Design the body of a DN200 vacuum pendulum valve, 400 a year. From the bore axis and the underside, in mm: the top takes an ISO-F 200 flange (bore 200, twelve M10 15 deep on 260, recess 213.2 x 5); a cover closes the underside (pilot 206, 24 M6 on 288) over an air-driven annular piston, radius 110 to 138, 6.5 high, travelling 5.5 from z 2.5; its six 9.6 pins at radius 122 lift a 9.5 high ring by 2; a 20 shaft at x -110, y 154 swings a 224 plate, 12.5 high, through 70° into a bonnet at x -160 (seal line 342 x 42.5, four M6), and its actuator stands above on four M6. The plate bears up on the body with 8.9 kN, air reaches 7 bar and the metal 120 °C, and halogen gas must not leak above 1e-9 mbar l/s. A heating mat and a jacket go round the body: four M3 on top hold the jacket, and eight M3 in the front wall, at y -160, hold the heater's terminal box, terminals, fuse, cut-out and socket. The piston's air comes down from the actuator at x -72.8, y 161.9.

Piston, ring and plate all move inside this one part, so their heights set its own. It is milled from 6061-T6 plate, which spreads heat well and stays bare towards the gas. Seat, bore and piston chamber are turned on one axis, so that ring and plate meet squarely.

From below, the chamber takes 14.5 mm: 2.5 to the piston's stop, 6.5 of piston and 5.5 of travel. The next 11.5 mm holds the bores for the pins and their seals. The slot is 25 mm: ring 9.5, stroke 2, plate 12.5, and 0.5 clear at each end. The 21 mm above it leaves 5.7 mm under the M10 holes. Together that is 72 mm.

The slot opens to the bonnet. Its 11 mm corners let a thick cutter reach 140 mm in. Two grooves in the shaft bore take O-rings, with a test port drilled between them. Lead-ins at 30° guide the piston's O-rings into the chamber.

CAD program (build123d, mm):

```python
"""Body."""

from math import acos, atan2, cos, hypot, radians, sin, tan
from build123d import *

BORE_R = 100
FLANGE_R = 150
BOLT_R = 130
RECESS_R, RECESS_H, BOLT_DEPTH = 106.6, 5, 15.3
BODY_H = 72
SEAT_CHAMFER = 1
JOINT_X, FRONT_Y, BACK_Y = -160, -160, 225
PIVOT = Vector(-110, 154)
METAL = [(0, 0, FLANGE_R), (-105, 135, 90), (-142, 135, 90), (-235, 0, 123), (-165, -30, 130), (-32, -30, 130)]
FLOOR, CEILING, ROOM_R = 26, 51, 138
SLOT_Y, SLOT_CORNER, SLOT_STEPS = -151, 11, [(183, -80), (155, -62), (138, -20)]  # front wall; back wall and end of each step
GUIDE_PINS, GUIDE_PIN = [(-100, 66), (140, 66)], (6, 30, 12)  # carry the bonnet while it is screwed on: size, length, depth
BONNET_SCREWS = [(y, z) for y in (-134, 175) for z in (7, 65)]
LEAD_IN, LEAD_ANGLE = 1.5, 30  # where a sliding O-ring enters its bore
FLARE = LEAD_IN * tan(radians(LEAD_ANGLE))
PIPE_D = 9.73
PIPE_DEPTH = 11
PUMP_Z, PUMP_D, PUMP_DEPTH = 60, 5, 63  # port between the shaft seals
AIR_D, AIR_Z, AIR_MOUTH_Y, SPOT_D, AIR_STEPS = 5, 16.5, 213, 16, [(8.8, 35), (6, 106)]  # drillings to the piston
TRANSFER_D, TRANSFER_H = 9, 1.5  # seat of an air transfer O-ring
EARTH_X = -135  # screw for the installer's earth lead, beside the pumping port
STROKE = 2
OVERTRAVEL = 3.5
CHAMBER_RI = 110
CHAMBER_RO = 138
LAND_H = 2.5
PISTON_Z, PISTON_H = LAND_H + STROKE, 6.5
CHAMBER_H = PISTON_Z + PISTON_H + OVERTRAVEL
COVER_SCREW_R = 144
COVER_THREAD = 18
GUIDE_R = 103
PILOT_R, PILOT_H, RELIEF_R = GUIDE_R + 0.05, 5, GUIDE_R + 1
PIN_R = 122
PIN_BORE = 10
PIN_LEAD_IN = 0.5
ACTUATOR_TURN = 12
FLANK_ANGLE = 56


def both_sides(half):
    return half + [(x, -y, *rest) for x, y, *rest in reversed(half)]


PEDESTAL_H = 10
CLAMP_AT = (35, -5)
BOSS_D = 44
BOSS_L = 12
BOSS_ROOM = BOSS_D + 2
BOSS_SINK = BOSS_L - PEDESTAL_H + 1
MOUNT_SCREWS = both_sides([(-18, -47), (24, -23)])
AIR_DROP = (38, 0)
DOWEL_D = 5
DOWEL_DEPTH = 8
FOOT_DOWELS = [(-29, 0), (52, 0)]
TIGHT = 0.02
SHAFT_BORE = 20.5
SHAFT_SEALS, SHAFT_GROOVE_D, SHAFT_GROOVE_W = (55, 65), 23.7, 3.2
BODY_SPACERS = [(-130, -124), (-65, -150), (0, 166), (-131, 96)]
BOX_AT = (-115, -175.5, 40)
FRAME_SCREWS = [(31.5, 27.5), (-31.5, -35.5)]
LEADS_Y = -22
CUTOUT_HOLES = [(0, -12), (0, 12)]
TERMINAL_AT = (0, -27.7)
FUSE_AT = (-27.7, 2)
SOCKET_L = 9.5
PLUG_L = 15
COUPLER_HOLES = 19
ACTUATOR = Pos(PIVOT) * Rot(0, 0, ACTUATOR_TURN)
FLANKS = [Rot(0, 0, -FLANK_ANGLE), Rot(0, 0, FLANK_ANGLE)]
JOINT, BACK = Plane.YZ.offset(JOINT_X), Plane.ZX.offset(BACK_Y)
BOX = Plane(BOX_AT, x_dir=(1, 0, 0), z_dir=(0, -1, 0))
WALL = BOX.offset(BOX_AT[1] - FRONT_Y)
AIR = (ACTUATOR * Pos(AIR_DROP)).position
CLAMP = FLANKS[0] * Pos(CLAMP_AT)
BOLTS, COVER_SCREWS = PolarLocations(BOLT_R, 12, 15).locations, PolarLocations(COVER_SCREW_R, 24, 7.5).locations
PINS = PolarLocations(PIN_R, 6, 15).locations
COUPLERS = [WALL.location * Pos(JOINT_X - BOX_AT[0] + length / 2, LEADS_Y) for length in (SOCKET_L, -PLUG_L)]
COUPLER_SCREWS = [at * Pos(0, side * COUPLER_HOLES / 2) for at in COUPLERS for side in (-1, 1)]
WALL_SCREWS = [WALL.location * Pos(at) for at in [*CUTOUT_HOLES, TERMINAL_AT, FUSE_AT, *FRAME_SCREWS]] + COUPLER_SCREWS[:2]
UP = (Align.CENTER, Align.CENTER, Align.MIN)


def belt(circles, grow=0):
    """The face inside a belt that runs anticlockwise round the circles."""
    spans = []
    for (x0, y0, r0), (x1, y1, r1) in zip(circles, circles[1:] + circles[:1]):
        angle = atan2(y1 - y0, x1 - x0) - acos((r0 - r1) / hypot(x1 - x0, y1 - y0))
        out = Vector(cos(angle), sin(angle))
        spans.append((Vector(x0, y0) + out * (r0 + grow), Vector(x1, y1) + out * (r1 + grow)))
    edges = []
    for (start, end), (onward, _) in zip(spans, spans[1:] + spans[:1]):
        edges += [Edge.make_line(start, end), Edge.make_tangent_arc(end, end - start, onward)]
    return Face(Wire(edges))


def turned(*points):
    """A solid turned about Z from corners (radius, height)."""
    with BuildPart() as part:
        with BuildSketch(Plane.XZ):
            Polygon(*points, align=None)
        revolve(axis=Axis.Z)
    return part.part


def bores(level, places, d, depth):
    """Holes that go down from a height or plane, or up if the depth is negative."""
    plane = level if isinstance(level, Plane) else Plane.XY.offset(level)
    hole = Solid.make_cylinder(d / 2, abs(depth), Plane.XY.offset(min(0, -depth)))
    return [plane.location * (at if isinstance(at, Location) else Pos(at)) * hole for at in places]


def slot_steps():
    """Middle, width and end of each pocket of the body's slot."""
    return [(((SLOT_Y + back) / 2, (FLOOR + CEILING) / 2), back - SLOT_Y, end) for back, end in SLOT_STEPS]


def bore_profile():
    return [(0, 0), (PILOT_R + 0.5, 0), (PILOT_R, 0.5), (PILOT_R, PILOT_H), (RELIEF_R, PILOT_H + 1), (RELIEF_R, FLOOR), (ROOM_R, FLOOR),
            (ROOM_R, CEILING), (BORE_R + SEAT_CHAMFER, CEILING), (BORE_R, CEILING + SEAT_CHAMFER), (BORE_R, BODY_H - RECESS_H),
            (RECESS_R, BODY_H - RECESS_H), (RECESS_R, BODY_H), (0, BODY_H)]


def chamber_profile():
    return [(CHAMBER_RI, LEAD_IN), (CHAMBER_RI - FLARE, 0), (CHAMBER_RO + FLARE, 0), (CHAMBER_RO, LEAD_IN), (CHAMBER_RO, CHAMBER_H), (CHAMBER_RI, CHAMBER_H)]


with BuildPart() as body:
    extrude(belt(METAL), BODY_H)
    split(bisect_by=JOINT)
    with BuildPart(mode=Mode.SUBTRACT) as slot:
        for middle, width, end in slot_steps():
            with BuildSketch(JOINT), Locations(middle):
                RectangleRounded(width, CEILING - FLOOR, SLOT_CORNER)
            extrude(amount=end - JOINT_X)
        fillet(slot.edges().group_by(Axis.X)[-1], SLOT_CORNER - 0.5)
    add([turned(*bore_profile()), turned(*chamber_profile())], mode=Mode.SUBTRACT)
    with Locations((0, 0, CHAMBER_H)), Locations(PINS):
        Cone(PIN_BORE / 2 + PIN_LEAD_IN, PIN_BORE / 2, PIN_LEAD_IN, align=UP, mode=Mode.SUBTRACT)
    air_mouth = Plane.ZX.offset(AIR_MOUTH_Y)
    for d, depth in AIR_STEPS:
        drill = turned((0, 0), (d / 2, 0), (d / 2, -depth), (0, -depth - d / 2 * tan(radians(20))))
        add(air_mouth.location * Pos(AIR_Z, AIR.X) * drill, mode=Mode.SUBTRACT)
    for holes in [
        (BODY_H, BOLTS, 10, BOLT_DEPTH),
        (BODY_H, [ACTUATOR * Pos(at) for at in MOUNT_SCREWS], 6, 14),
        (BODY_H, [ACTUATOR * CLAMP], 5, 12),
        (BODY_H, [ACTUATOR * Pos(at) for at in FOOT_DOWELS], DOWEL_D - TIGHT, DOWEL_DEPTH + 1),
        (BODY_H, BODY_SPACERS, 3, 9),
        (BODY_H, [PIVOT], BOSS_ROOM, BOSS_SINK),
        (BODY_H, [PIVOT], SHAFT_BORE, BODY_H - CEILING),
        *[(z + SHAFT_GROOVE_W / 2, [PIVOT], SHAFT_GROOVE_D, SHAFT_GROOVE_W) for z in SHAFT_SEALS],
        (BACK, [(PUMP_Z, PIVOT.X)], PIPE_D, PIPE_DEPTH),
        (BACK, [(PUMP_Z, PIVOT.X)], PUMP_D, PUMP_DEPTH),
        (BACK, [(PUMP_Z, EARTH_X)], 5, 10),
        (BODY_H, [AIR], TRANSFER_D, TRANSFER_H),
        (BODY_H, [AIR], AIR_D, BODY_H - AIR_Z),
        (air_mouth, [(AIR_Z, AIR.X)], SPOT_D, AIR_MOUTH_Y - BACK_Y),
        (air_mouth, [(AIR_Z, AIR.X)], PIPE_D, PIPE_DEPTH),
        (0, PINS, PIN_BORE, -FLOOR),
        (0, COVER_SCREWS, 6, -COVER_THREAD),
        (JOINT, BONNET_SCREWS, 6, -16),
        (JOINT, GUIDE_PINS, GUIDE_PIN[0] - TIGHT, -GUIDE_PIN[2] - 1),
        (0, WALL_SCREWS, 3, 5.5),
    ]:
        add(bores(*holes), mode=Mode.SUBTRACT)

result = body.part
```
